This part is the bearing housing of a rocking suspension arm in a hotel delivery robot. It swings 8 degrees each way on a fixed 8 mm pin that runs across the robot between two posts, whose faces are 39 mm apart. Two bought flanged polymer bushes go in: 10 mm outside, 10 long overall, flange 15 x 1, good for 80 MPa. The flanges run against the posts.

The arm is a flat steel bar, 35 mm wide between the posts, and its top face lies 10 mm below the pin's axis. It has M5 threads on 20 mm along the pin by 30 across it, centred under the axis.

The pin carries about 195 N on each arm. Because the wheel stands well outboard, there is also a tilting moment of about 8 N m across the pin. Dust and some damp, no lubrication. 4,000 a year.

The tilting moment asks for bushes as far apart as the posts allow. The block is therefore 36.5 mm long; with two 1 mm flanges that makes 38.5, leaving 0.5 mm of end play. The bushes' centres end up about 28 mm apart, so 8 N m puts some 280 N on each, plus half of the 195 N. On 8 × 10 mm that is under 5 MPa.

A plain rectangle gives all the faces needed, so it is sawn from 45 x 20 mm flat bar of 6061-T6, drilled and reamed in a jig, and anodised with the fits masked. The 20 mm height puts the bore 10 mm above the arm.

One 10 mm bore runs straight through, so both bushes line up, and its mouths are chamfered 0.5 mm for pressing them in. Four 5.5 mm holes take the screws down into the arm, with 7 mm of metal between each and the bore.

The model, in build123d:

```python
"""Pivot block. Lies about the middle of its bore."""

from build123d import *

CLEAR = {3: 3.4, 4: 4.5, 5: 5.5, 6: 6.6}  # clearance holes to ISO 273


def grid(centre, dx, dy):
    """The four corners of a hole pattern."""
    return [(centre[0] + i * dx / 2, centre[1] + j * dy / 2) for i in (-1, 1) for j in (-1, 1)]


PIVOT_BLOCK, PIVOT_PITCH = (36.5, 45, 20), (20, 30)  # with its bushes it has 0.5 of end play between the posts
BUSH_D = 10
LEFT = (1, 0, 0)
RIGHT = (-1, 0, 0)
FAR = 1000


def facing(point, way):
    """The place at a point whose z axis points that way."""
    return Plane(point, z_dir=way).location


BORE_EDGE = 0.5

with BuildPart() as block:
    Box(*PIVOT_BLOCK)
    with Locations(*[facing((way[0] * PIVOT_BLOCK[0] / 2, 0, 0), way) for way in (LEFT, RIGHT)]):
        CounterSinkHole(BUSH_D / 2, BUSH_D / 2 + BORE_EDGE, PIVOT_BLOCK[0] / 2, 90)  # reamed H7 for the pressed bushes
    with Locations(*grid((0, 0), *PIVOT_PITCH)):
        Hole(CLEAR[5] / 2, FAR)

result = block.part
```
